Dust control on our grinder depends on a loose skirt round the fixed shroud, which rides on the floor by its brush. Heights are from the floor with the skirt at rest.

The shroud is a cylinder of 342 mm radius, from 75 to 289 mm high. On its left and right a 10 mm pin stands out at 266 mm. On these the skirt must drop 10 mm and rise 20 mm, and it must be able to rock when its front or rear edge meets a ridge. A felt strip 6 mm thick and 20 mm high, fixed inside the skirt, closes the gap to the shroud. A brush band is stuck round the outside of its foot, from 14 to 36 mm. Straight to the rear a dust port, 63.5 mm across, leaves the shroud at 252 mm and passes over the skirt's top edge.

At the rear right, 40 degrees from straight right, a key must pass at 146 mm to a 12 mm hole in the shroud, whether the skirt rests on the floor or hangs on its pins; a 22 mm rubber plug closes the way. It meets wet slurry and knocks. Make 150 a year.

The skirt's weight rests on bristles, so it should be light. In 3 mm aluminium 5052 the shell weighs about 3.2 kg; steel of that thickness would weigh nearly three times as much. Slurry from a concrete floor is alkaline and eats bare aluminium, so the skirt is painted inside and out after welding.

It is cut flat by laser, rolled and seam-welded, with both hanging straps in the same blank. The inner radius is 348 mm, for the 6 mm felt. The shell runs from 16 to 197 mm, and the straps reach up to 289 mm. At the rear the top edge dips to 186 mm over 36 degrees, which leaves 14 mm under the dust port when the skirt has risen 20 mm, and so some room to rock; the front has the same dip.

Each strap has a slot 18 mm wide and 40.6 mm high. Its height gives the 30 mm of travel with a little to spare. Its width leaves 4 mm on each side of the pin, which lets the skirt rock. The strap is 38 mm wide, so 10 mm remain beside the slot.

The key's hole is 22 mm and sits at 151 mm, so it still lies over the shroud's hole when the skirt hangs 10 mm lower.

The model, in CadQuery:

```python
"""Skirt."""

from math import cos, radians, sin, tan
import cadquery as cq

JACK_Z = 146
KEY_ANGLE = 40
SKIRT_PLUG_D = 22
SHROUD_Z1 = 289
SKIRT_R = 351
SKIRT_T = 3
SKIRT_Z0 = 16
SKIRT_Z1 = 197
SKIRT_DIP = 186
HANGER_Z, FLOAT, ROCK, SKIRT_PIN_D = 266, (-10, 20), 4, 10  # the skirt drops and rises so far, and its slots let it rock fore and aft


def polar(r, angle, z=0):
    return cq.Vector(r * cos(radians(angle)), r * sin(radians(angle)), z)


def both_halves(right):
    """An outline that is symmetric about x = 0, from its right half."""
    return [*right, *[(-x, y) for x, y in reversed(right)]]


def round_the_head(corners):
    """A cutter with radial edges for a rolled shell, through (degrees from -y, z) corners."""
    near, far = [[(r * tan(radians(a)), z) for a, z in corners] for r in (200, 400)]
    return (
        cq.Workplane("XZ", origin=(0, -200, 0))
        .polyline(near).close()
        .workplane(offset=200)
        .polyline(far).close()
        .loft(ruled=True)
    )


hanger = (
    cq.Workplane("YZ")
    .polyline(both_halves([(28, SKIRT_Z1 - 1), (19, SKIRT_Z1 + 14), (19, SHROUD_Z1)])).close()
    .extrude(SKIRT_R + 1, both=True)
    .edges("|X and >Z").fillet(15)
)
shell = (
    cq.Workplane("XY", origin=(0, 0, SKIRT_Z0))
    .circle(SKIRT_R).circle(SKIRT_R - SKIRT_T)
    .extrude(SHROUD_Z1 - SKIRT_Z0)
)
skirt = (
    cq.Workplane("XY", origin=(0, 0, SKIRT_Z0))
    .circle(SKIRT_R).extrude(SKIRT_Z1 - SKIRT_Z0)
    .union(hanger)
    .intersect(shell)
)

dip = round_the_head(both_halves([(18, SKIRT_DIP), (21, 2 * SKIRT_Z1 - SKIRT_DIP)]))
skirt = skirt.cut(dip).cut(dip.rotate((0, 0, 0), (0, 0, 1), 180))

slots = (
    cq.Workplane("XY", origin=(0, 0, HANGER_Z - sum(FLOAT) / 2))
    .box(2 * (SKIRT_R + 1), SKIRT_PIN_D + 2 * ROCK, FLOAT[1] - FLOAT[0] + SKIRT_PIN_D + 0.6)
    .edges("|X").fillet(SKIRT_PIN_D / 2)
)
skirt = skirt.cut(slots)

skirt_plug = cq.Plane(
    origin=polar(SKIRT_R, KEY_ANGLE, JACK_Z - FLOAT[0] / 2), normal=polar(1, KEY_ANGLE)
)  # also over the key hole when the skirt hangs on its pins
skirt = skirt.cut(cq.Workplane(skirt_plug).circle(SKIRT_PLUG_D / 2).extrude(-2 * SKIRT_T))

result = skirt
```
